Between the turning shaft at a robot's elbow and its wrist housing there is a gap of 269 mm to bridge. Both neighbours end in a flat round face of 112 mm with an 84 mm socket, 5 mm deep, on the same axis. With a 10 kg load on the wrist, the rear joint sees about 100 N m of bending at rest, twice that when the arm accelerates, and 82 N m of twist, and the two ends must not creep round against each other. Motor cables run through the middle and are held near the front by a rubber pipe seal made for a 76 mm bore. Hoses are tied to the outside, in paint mist; 400 a year.

The pipe seal fixes the bore at 76 mm. With a 7 mm wall the tube is 90 mm outside, and 200 N m bends it at 200,000 / 35,200 = 5.7 MPa. Strength is no issue; 7 mm is a wall that casts soundly round a core and stays stiff.

I cast it in A356 with its flanges on. Cutting it from solid would turn most of a 112 mm bar into chips, and welded flanges would pull out of line. The pilots, flanges and bore are turned.

Each end has a 4 mm pilot for the 84 mm socket, eight M5 holes on a 101.5 mm circle and a 5 mm dowel hole that stops creep. The screws go in from the tube's side, and that circle leaves their heads 1.5 mm from the tube. The flanges are 22 mm thick at the rear and 12 mm at the front.

The part in build123d (millimetres):

```python
"""Forearm tube."""

import math
from typing import NamedTuple
from build123d import *

X = Vector(1, 0, 0)
Z = Vector(0, 0, 1)
EDGE = 0.4  # chamfer on the cut edges that a hand meets
FIT, WIDE_FIT = 0.04, 0.12  # off the diameter of a pilot, up to 100 and above
TIGHT = 0.02  # on the diameter of a press fit; half of it on steel up to 30
PITCH = {3: 0.5, 4: 0.7, 5: 0.8, 6: 1, 8: 1.25, 10: 1.5, 12: 1.75, 16: 2}
CLEARANCE = {3: 3.4, 4: 4.5, 5: 5.5, 6: 6.6, 8: 9, 10: 11, 12: 13.5, 16: 18}
HEAD = {3: (5.5, 2.5), 4: (7, 3), 5: (8.5, 4), 6: (10, 5), 8: (13, 6), 10: (16, 8), 12: (18, 10), 16: (24, 14)}  # ISO 4762: across, key


class Bore(NamedTuple):
    """A machined round recess: its mouth, the way out of it, and a lead-in chamfer."""
    at: Vector
    out: Vector
    d: float
    depth: float
    lead: float = 0

    def from_behind(self):
        return Bore(self.at - self.out * self.depth, -self.out, self.d, self.depth)

    def on(self, plane):
        return self._replace(at=plane.from_local_coords(self.at), out=plane.from_local_coords(self.out) - plane.origin)


class Taps(NamedTuple):
    """Tapped holes: blind ones are drilled three pitches deeper than the thread."""
    mouths: list
    out: Vector
    size: int
    pitch: float
    depth: float
    through: bool = False


class Screws(NamedTuple):
    """A set of cap screws: where their heads bear, and the grip from there to the tapped piece."""
    size: int
    length: float
    seats: list
    out: Vector
    grip: float

    def taps(self, through=0):
        depth = through or math.ceil(self.length - self.grip + 2 * PITCH[self.size])
        return Taps([p - self.out * self.grip for p in self.seats], self.out, self.size, PITCH[self.size], depth, bool(through))

    def holes(self, depth=0):
        return [Bore(p, self.out, CLEARANCE[self.size], depth or self.grip) for p in self.seats]

    def spots(self, height, d=0):
        return [Bore(p + self.out * height, self.out, d or HEAD[self.size][0] + 1.5, height) for p in self.seats]

    def pads(self, height, d):
        """Spot faces round the tapped holes."""
        return [Bore(p + self.out * height, self.out, d, height) for p in self.taps().mouths]

    def on(self, plane):
        return self._replace(seats=[plane.from_local_coords(p) for p in self.seats], out=plane.from_local_coords(self.out) - plane.origin)


def facing(at, out, x=None):
    return Plane(at, x_dir=x or (Z if abs(out.X) > 0.9 else X), z_dir=out)


def pilot_r(d):
    return (d - (FIT if d <= 100 else WIDE_FIT)) / 2


def polar(r, angle):
    return r * math.cos(math.radians(angle)), r * math.sin(math.radians(angle))


def circle_of(pcd, count, z=0, start=0):
    return [Vector(*polar(pcd / 2, start + 360 * k / count), z) for k in range(count)]


def sink(*bores):
    """Cuts bores in the part that is being built."""
    cutters = []
    for b in bores:
        mouth = facing(b.at, -b.out)
        cutters.append(Solid.make_cylinder(b.d / 2, b.depth, mouth))
        if b.lead:
            cutters.append(Solid.make_cone(b.d / 2 + b.lead, b.d / 2 - b.lead, 2 * b.lead, mouth))
    add(cutters, mode=Mode.SUBTRACT)


def turned(plane, profile):
    """A solid of revolution about the plane's z from (radius, z) corners."""
    return plane * Solid.revolve(Face(Wire.make_polygon([(r, 0, z) for r, z in profile])), 360, Axis.Z)


def revolved(profile):
    """Revolves (radius, z) corners about z in the part that is being built."""
    add(turned(Plane.XY, profile))


TUBE_START, TUBE_END, TUBE_D, TUBE_BORE = 166, 435, 90, 76
TUBE_FLANGE, TUBE_PILOT, TUBE_PCD, TUBE_FLANGES = 112, 84, 101.5, (22, 12)
PILOT_LONG = 4
TUBE_LONG = TUBE_END - TUBE_START
TUBE_REAR_SCREWS = Screws(5, 30, circle_of(TUBE_PCD, 8, TUBE_FLANGES[0], 22.5), Z, TUBE_FLANGES[0])
TUBE_FRONT_SCREWS = Screws(5, 22, circle_of(TUBE_PCD, 8, TUBE_LONG - TUBE_FLANGES[1], 22.5), -Z, TUBE_FLANGES[1])
TUBE_PIN = (5, 12)  # a dowel clocks each end
TUBE_PIN_HOLES = [Bore(Vector(-TUBE_PCD / 2, 0, z), out, TUBE_PIN[0] - TIGHT, TUBE_PIN[1] / 2) for z, out in ((0, -Z), (TUBE_LONG, Z))]


def forearm_tube_profile():
    r, rim, pilot, (rear, front), end = TUBE_D / 2, TUBE_FLANGE / 2, pilot_r(TUBE_PILOT), TUBE_FLANGES, TUBE_LONG
    return [(TUBE_BORE / 2, -PILOT_LONG), (pilot - 0.5, -PILOT_LONG), (pilot, 0.5 - PILOT_LONG), (pilot, 0), (rim - 0.5, 0), (rim, 0.5), (rim, rear - EDGE), (rim - EDGE, rear), (r, rear),
            (r, end - front), (rim - EDGE, end - front), (rim, end - front + EDGE), (rim, end - 0.5), (rim - 0.5, end), (pilot, end), (pilot, end + PILOT_LONG - 0.5), (pilot - 0.5, end + PILOT_LONG), (TUBE_BORE / 2, end + PILOT_LONG)]


with BuildPart() as tube:
    revolved(forearm_tube_profile())
    sink(*TUBE_REAR_SCREWS.holes(), *TUBE_FRONT_SCREWS.holes(), *TUBE_PIN_HOLES)

result = tube.part
```
